A sprung sliding catch holds down the lid of an outdoor battery hatch. Design the housing that guides it. Datum: catch centre in x, hatch centre line in y (outward positive), roof surface in z; mm.
- Catch: 22 wide, z 0.3 to 3.8, with a flange 3 wide and 1.5 high along the bottom of each side. At rest the flanges lie from y 76.3 to 81.5. It slides 2.8 inward and must stop at both ends.
- Spring: 3.5 outside, 2.7 inside, axis at z 2.05, from y 73.5 to 85.5 at rest; 4.7 N when pressed.
- Seat: flat at z 0.2, with M3 threads at x ±18.5, y 77.
- The lid pulls the catch up with 7.5 N, and a finger pushes it in with 10 N.
- Room: y 72 to 84, below the lid at z 4.
- Rain and grit.
- 80 a year.

Only 3.8 mm of height is free, so the housing has no roof over the catch. Instead, two cheeks reach over its low flanges and hold it down against the lid's pull. Each flange runs in a pocket 8 mm long: 5.2 for the flange and 2.8 for the travel, so the pocket's ends are the stops. Side play is 0.3 mm, which lets grit wash through.

The 1.3 mm back wall carries the spring on a peg, 2.4 mm across and 7.5 mm long. With the catch pressed, 1.7 mm still remains beyond the peg.

Two M3 button screws sit in 6.2 mm counterbores over 1.7 mm of floor, with their heads below the top face. The underside is open, so once the spring is on its peg, the catch goes in from below before the housing is screwed down. Powder-printed PA12 slides dry and forms the pockets and the peg without a tool.

CAD program (build123d, mm):

```python
"""Catch case. Screwed to the sill. Its cheeks lie over the catch's flanges and end their travel; its back carries the spring on a peg."""

from build123d import *

LOW = (Align.CENTER, Align.CENTER, Align.MIN)
HIGH = (Align.CENTER, Align.CENTER, Align.MAX)
SIDEWAYS = Rot(90, 0, 0)
CLEAR = {3: 3.4, 4: 4.5, 5: 5.3, 6: 6.4}
COUNTERBORE_D = 6
SILL_Z = 0.2
CATCH_PLAY = 0.3
CATCH_W = 22
CATCH_Z = (0.3, 3.8)
CATCH_TRAVEL = 2.8
CATCH_FLANGE = (3, 5.2, 1.5)
CASE_W, CASE_Y, CASE_BACK, CASE_SCREWS, CASE_SCREW_Y, CASE_FOOT, CASE_PEG = 46, (72.2, 83.5), 1.3, 37, 77, 1.7, (2.4, 7.5)
SPRING_Y = CASE_Y[0] + CASE_BACK
SPRING_Z = sum(CATCH_Z) / 2
CATCH_HOLES = [(side * CASE_SCREWS / 2, CASE_SCREW_Y) for side in (-1, 1)]

(front, rear), (flange_w, flange_l, flange_t), height = CASE_Y, CATCH_FLANGE, CATCH_Z[1] - SILL_Z
on_floor = (Align.CENTER, Align.MIN, Align.MIN)
with BuildPart() as case:
    with BuildSketch(Plane.XY.offset(SILL_Z)), Locations((0, (front + rear) / 2)):
        RectangleRounded(CASE_W, rear - front, 2)
    extrude(amount=height)
    with Locations((0, SPRING_Y, SILL_Z)):
        Box(CATCH_W + 2 * CATCH_PLAY, rear - front, height, align=on_floor, mode=Mode.SUBTRACT)
        Box(CATCH_W + 2 * (flange_w + CATCH_PLAY), flange_l + CATCH_TRAVEL, flange_t + CATCH_PLAY, align=on_floor, mode=Mode.SUBTRACT)
    with Locations(Pos(0, SPRING_Y, SPRING_Z) * SIDEWAYS):
        Cylinder(CASE_PEG[0] / 2, CASE_PEG[1], align=HIGH)
    with Locations((0, 0, SILL_Z + CASE_FOOT)), Locations(*CATCH_HOLES):
        Cylinder(CLEAR[3] / 2, CASE_FOOT, align=HIGH, mode=Mode.SUBTRACT)
        Cylinder(COUNTERBORE_D / 2 + 0.1, height, align=LOW, mode=Mode.SUBTRACT)

result = case.part
```
